A vertical slide of about 1 kg ends its travel on rubber buffers, one below and one above. Each buffer needs a holder on the housing's back wall, and one design should serve for both.

The buffer is 10 across with an M4 x 6 stud. Its axis runs parallel to the wall, 7 in front of it. Measured from that axis, a rail block passes 6.2 to one side, a belt's idler bracket stands 6.7 to the other, and moving parts pass 8 in front; at the upper buffer the heads of a belt clamp's screws pass only 6.4 in front. The wall is 3 thick, and the countersunk M3 x 8 screws come through it from outside. If the slide runs in at 200 mm/s with its motor still pushing, the buffer passes on about 190 N along its axis. Two a machine, 800 a year.

A short length of 10 x 12 flat bar in 6061 is enough; it is sawn to 22 mm, then drilled and tapped in a jig. The 10 mm width matches the buffer's foot and stays inside the room on both sides. The 12 mm depth reaches from the wall to 5 in front of the buffer's axis, 3 clear of most of what passes there and 1.4 clear of the belt clamp's screw heads.

One end takes the buffer's stud in 7.1 of M4 thread. The drill's run-out ends 8.3 down, so the first wall screw sits 11 from that end, clear of it. The second is at 18.5. The pair stops the block from turning. The buffer's push tips it about its far end, which bears on the wall 11 from the first screw: 190 N x 7 mm over 11 mm is about 120 N of pull if that screw takes it alone. With 95 N of shear on each, that is little for M3. Turned over, the same piece serves at the top.

CAD program (build123d, mm):

```python
"""Z stop. Carries a buffer of the slide on its end, z = 0; the head's back wall lies to +y"""

from build123d import *

PITCH = {2: 0.4, 2.5: 0.45, 3: 0.5, 4: 0.7, 5: 0.8, 8: 1.25, 10: 1.5, 12: 1.5}
CORE = {2: 1.6, 2.5: 2.05, 3: 2.5, 4: 3.3, 5: 4.2, 8: 6.8, 10: 8.5, 12: 10.5}  # tap drills
BUFFER_STUD = 6
HEAD_Y = (-70, -7)
HEAD_BACK = 3
HEAD_IN = HEAD_Y[1] - HEAD_BACK
Z_STOP_AT, Z_STOP_W, Z_STOP_L, Z_STOP_SCREWS = (16.25, -17), 10, 22, (11, 18.5)
WAY = {"+X": (1, 0, 0), "-X": (-1, 0, 0), "+Y": (0, 1, 0), "-Y": (0, -1, 0), "+Z": (0, 0, 1), "-Z": (0, 0, -1)}
HANGING = (Align.CENTER, Align.CENTER, Align.MAX)


def facing(way, point, x_dir=None):
    """A place on a face that looks that way."""
    return Location(Plane(point, x_dir=WAY[x_dir] if x_dir else None, z_dir=WAY[way]))


def on(way, *points):
    return Locations(*[facing(way, p) for p in points])


def both(half):
    return (-half, half)


def block(x, y, z, mode=Mode.ADD):
    with Locations((sum(x) / 2, sum(y) / 2, sum(z) / 2)):
        Box(abs(x[1] - x[0]), abs(y[1] - y[0]), abs(z[1] - z[0]), mode=mode)


def bore(d, depth, lead=0):
    Cylinder(d / 2, depth, align=HANGING, mode=Mode.SUBTRACT)
    if lead:
        Cone(d / 2, d / 2 + lead, lead, align=HANGING, mode=Mode.SUBTRACT)


def tap(d, depth):
    """A blind thread, with the tap drill's hole under it."""
    bore(d, depth)
    bore(CORE[d], depth + 1.7 * PITCH[d])


wall = HEAD_IN - Z_STOP_AT[1]
with BuildPart() as stop:
    block(both(Z_STOP_W / 2), (-Z_STOP_W / 2, wall), (-Z_STOP_L, 0))
    tap(4, BUFFER_STUD + 1.1)
    with on("+Y", *[(0, wall, -z) for z in Z_STOP_SCREWS]):
        tap(3, 6)

result = stop.part
```
